- Turns a pushrod's pull into rotation of a foam control surface on a model aircraft.
- Datum: centre of the rod's pivot ball, 2.55 mm in diameter; distances aft and down into the foam.
- The foam's near face lies 9 mm down at 8 mm aft, and slopes away to 13 mm down at 33 mm aft. Its far face is 17 mm down throughout. The hinge line runs on that far face, about 1 mm aft of the datum.
- A flat plate 1.5 mm thick, with a window 1.7 x 10.2 mm, lies on the far face, centred 28 mm aft.
- Rod force: up to 8.7 N fore and aft. The horn also rocks sideways on the ball by 9° in flight.
- Free play at the ball shows up directly as looseness of the surface.
- It touches grass in landings.
- 800 a year.

The rod's force lies almost in one plane, so a flat piece does: 1.5 mm ABS sheet, cut by laser. The laser's hole is not true enough for the ball, so that one is drilled and reamed to 2.6 mm, which leaves 0.05 mm of play. The eye round it has a 1.5 mm wall.

The eye sits over the hinge line, so the lever is nearly the same both ways. From there the horn leans back and widens to a foot 16 mm long on the foam. Just above the foam the leaning arm is 6.6 mm wide; the rod bends it there by about 8.7 x 6 = 52 N mm, or 5 MPa, which ABS carries easily.

The foam is the weak side. A tongue 25 mm long sinks into it, and its rear 10 mm go right through and 1.5 mm beyond, to fill the plate's window. Glued there, the horn cannot be levered out of its slit.

The part in CadQuery (millimetres):

```python
"""Horn. Flat, about its hole: x aft, y up, away from the foam, so the brief's distances down are negative here.
The equipment face is the foam's near face, the plain face its far one.
"""

import math
import cadquery as cq

RIGHT = 1
PLAIN, EQUIPMENT = -1, 1
SPAN = 540
FIN_T = 6
TIP_X = SPAN / 2 - FIN_T
ROOT_CHORD, TIP_CHORD = 220, 170
SWEEP = 180  # of the tip's leading edge behind the nose
WASHOUT = 6  # the tip's leading edge stands so far off the root's plane: 2 degrees
ROOT_FACES = {EQUIPMENT: 10.5, PLAIN: -14.5}
TIP_FACES = {EQUIPMENT: 7.5, PLAIN: -9.5}
SECTION = [(0, 0), (0, 0.62), (0.07, 1.2), (0.38, 1.25), (0.65, 0.56), (1, 0.12)]  # Bezier poles of either face, in shares of chord and height
HINGE_SHARE = 0.78
ELEVON_REAR = (86, 250)  # x of its ends at the trailing edge
ELEVON_EDGE, ELEVON_WEDGE = 2.5, 10
SERVO_X = 103
SPLINE_END = 23
ARM_T = 1.2
ARM_TOP = SPLINE_END + 1.4
ROD_STEP = 4.2
ARM_X = SERVO_X + ARM_TOP - ARM_T / 2
ROD_X = ARM_X - ROD_STEP / 2
SHEET_T = 1.5  # horns and their plates
HORN_HOLE = 2.6
BALL_Z = 3.35
HORN_X, HORN_AFT, HORN_Z, HORN_R = ROD_X + BALL_Z, 239, 12.5, 2.8
HORN_FOOT = (247, 263)
HORN_TONGUE, HORN_SLIT_Z = (HORN_FOOT[0], 272), 2.5  # a stalled servo shears the foam round it by 0.07 MPa, half of what that bears
HORN_TAB = 10  # the tongue's rear end passes through the elevon into a plate


def mix(a, b, share):
    return a + (b - a) * share


def blossom(points, steps):
    """De Casteljau's construction, with a parameter of its own for each step."""
    for t in steps:
        points = [mix(a, b, t) for a, b in zip(points, points[1:])]
    return points[0]


def parameter(share):
    """The section's parameter at that share of the chord."""
    low, high = 0, 1
    for _ in range(40):
        t = (low + high) / 2
        low, high = (t, high) if blossom([u for u, _ in SECTION], [t] * 5) < share else (low, t)
    return t if 0 < share < 1 else share


def section_poles(x, face):
    out = abs(x) / TIP_X
    chord, high = mix(ROOT_CHORD, TIP_CHORD, out), mix(ROOT_FACES[face], TIP_FACES[face], out)
    return [cq.Vector(x, -SWEEP * out - u * chord, h * high + WASHOUT * out * (1 - u)) for u, h in SECTION]


def skin(x, share, face=EQUIPMENT):
    return blossom(section_poles(x, face), [parameter(share)] * 5)


def hinge_plane(side):
    """X along the hinge, toward the right; Z up from the plain face."""
    root = skin(0, HINGE_SHARE, PLAIN)
    along = (skin(side * TIP_X, HINGE_SHARE, PLAIN) - root).normalized() * side
    return cq.Plane(root, along, along.cross(cq.Vector(0, 0, 1).cross(along)))


def on_elevon(x, y):
    """A place in the airframe's plan, in the right hinge's own axes."""
    local = hinge_plane(RIGHT).toLocalCoords(cq.Vector(x, y, skin(x, HINGE_SHARE, PLAIN).z))
    return cq.Vector(local.x, local.y, 0)


def elevon_top():
    """The sloping face: X along the trailing edge, Y up the slope."""
    inner, outer = [on_elevon(x, skin(x, 1).y) for x in ELEVON_REAR]
    edge = cq.Plane(inner + cq.Vector(0, 0, ELEVON_EDGE), outer - inner, (0, 0, 1))
    return edge.rotated((ELEVON_WEDGE, 0, 0))


def under_horn(face, aft):
    """Height at which the right horn's plane meets that face of its elevon, so far aft."""
    hinge = hinge_plane(RIGHT)
    origin = hinge.toWorldCoords(face.origin)
    normal = hinge.toWorldCoords(face.origin + face.zDir) - origin
    return origin.z + ((origin.x - HORN_X) * normal.x + (origin.y + aft) * normal.y) / normal.z


def on(face, aft):
    return (aft - HORN_AFT, under_horn(face, aft) - HORN_Z)


top = elevon_top()
floor = cq.Plane.XY(origin=(0, 0, HORN_SLIT_Z))
back = cq.Plane.XY(origin=(0, 0, -SHEET_T))
(front, rear), heel = HORN_TONGUE, on(top, HORN_FOOT[1])
eye = [(HORN_R * math.cos(math.radians(a)), HORN_R * math.sin(math.radians(a))) for a in (65, 147.5, 230)]

horn = (
    cq.Workplane("XY")
    .moveTo(*eye[0])
    .threePointArc(eye[1], eye[2])
    .lineTo(*on(top, front))
    .lineTo(*on(floor, front))
    .lineTo(*on(floor, rear - HORN_TAB))
    .lineTo(*on(back, rear - HORN_TAB))
    .lineTo(*on(back, rear))
    .lineTo(*on(top, rear))
    .lineTo(*heel)
    .lineTo(heel[0], heel[1] + 1)
    .close()
    .moveTo(0, 0)
    .circle(HORN_HOLE / 2)
    .extrude(SHEET_T)
)

result = horn
```
